- Carries one hub motor of a 42 kg robot and swings with the floor, 3.7° up and 5.1° down.
- Datum: axle centre, 82.5 mm above the floor; y back, z up.
- Axle: fixed, 16 mm, with a flat on top at z 6.5 that ends in a shoulder at the arm's outer face. A separate cap, 56 mm long, presses on the flat with four M8 on 24 × 34 mm.
- Pivot: y −125, z −47.5, parallel to the axle; two flanged bushes, 12 mm outside, in a fork 46.9 mm wide.
- Spring, 22 mm: stands at y −50, z −37.5. A 9.5 mm post passes down inside it and ends in an 18 mm stop washer. A 16 mm sleeve above limits the rise.
- Cross bar: lies at y −81 on the same level; two M6, 24 mm apart.
- Load: 440 N on the tyre, 52 mm outside the shoulder; 8 N m motor torque.
- Stay 15 mm above the floor. 400 a year.

Axle and pivot must be parallel or the wheel runs askew, so I mill the arm from one piece of 6061-T6 bar and ream both bores in one set-up. Facing the top then opens the axle's bore to a slot 10.6 mm wide, too narrow for the 16 mm axle to lift out.

That top face lies 0.5 mm below the axle's flat. The cap therefore bears on the axle and squeezes it into its seat instead of closing on the arm. The M8 threads are 20 mm deep, as aluminium needs.

Ahead of the axle block the arm steps down to 20 mm, which gives spring and cross bar a level seat. A 13.5 mm hole passes the post as the arm tilts, yet stops the 16 mm sleeve. The washer works in a pocket 9 mm deep, so it hardly costs floor clearance. With 440 N at 50 mm, the strips beside the pocket see 22 N m over 1,560 mm³, or 14 MPa, and some 20 MPa more from 33 N m of twist.

CAD program (FreeCAD, mm):

```python
"""Swing arm. Its underside is z = 0, under the axle at y = 0. The axle's seat is reamed parallel to the pivot, and lies open on top."""

import FreeCAD as App
import Part
from FreeCAD import Vector

LEFT = Vector(1, 0, 0)  # the robot faces -y; its left is +x
TYRE_D = 165
AXLE_Z = TYRE_D / 2
AXLE_D = 16
AXLE_FLAT = 6.5
CAP_L = 56
CAP_GAP = 0.5
CAP_THREAD = 20
CAP_DRILL = 25
CAP_SCREWS = [(x, y) for x in (-12, 12) for y in (-17, 17)]
SWING_W, SWING_H, SWING_Z, SWING_NOSE = 44.45, 20, 25, 137
SWING_TOP = AXLE_Z + AXLE_FLAT - CAP_GAP
CROSS_Y = -81
CROSS_SCREWS = (-12, 12)
CROSS_HOLE = 6.8
PIVOT_Y = -125
PIVOT_Z = SWING_Z + SWING_H / 2
SPRING_Y = -50
POST_HOLE = 13.5
WASHER_POCKET = 21
WASHER_POCKET_H = 9
BUSH_OD = 12  # housing bore

top = SWING_TOP - SWING_Z
arm = Part.makeBox(SWING_W, SWING_NOSE + CAP_L / 2, SWING_H, Vector(-SWING_W / 2, -SWING_NOSE, 0))
arm = arm.fuse(Part.makeBox(SWING_W, CAP_L, top, Vector(-SWING_W / 2, -CAP_L / 2, 0))).removeSplitter()

for y, z, bore in ((0, AXLE_Z, AXLE_D), (PIVOT_Y, PIVOT_Z, BUSH_OD)):
    right_end = Vector(-SWING_W / 2, y, z - SWING_Z)
    left_end = Vector(SWING_W / 2 - 0.4, y, z - SWING_Z)
    arm = arm.cut(Part.makeCylinder(bore / 2, SWING_W + 2, right_end - LEFT, LEFT))
    arm = arm.cut(Part.makeCone(bore / 2 + 0.4, bore / 2, 0.4, right_end, LEFT))
    arm = arm.cut(Part.makeCone(bore / 2, bore / 2 + 0.4, 0.4, left_end, LEFT))

for x, y in CAP_SCREWS:
    arm = arm.cut(Part.makeCylinder(4, CAP_THREAD, Vector(x, y, top - CAP_THREAD)))
    arm = arm.cut(Part.makeCylinder(3.4, CAP_DRILL, Vector(x, y, top - CAP_DRILL)))

arm = arm.cut(Part.makeCylinder(POST_HOLE / 2, SWING_H + 2, Vector(0, SPRING_Y, -1)))
arm = arm.cut(Part.makeCylinder(WASHER_POCKET / 2, WASHER_POCKET_H, Vector(0, SPRING_Y, 0)))

for x in CROSS_SCREWS:
    arm = arm.cut(Part.makeCylinder(CROSS_HOLE / 2, SWING_H + 2, Vector(x, CROSS_Y, -1)))

result = arm.removeSplitter()
Part.show(result)
```
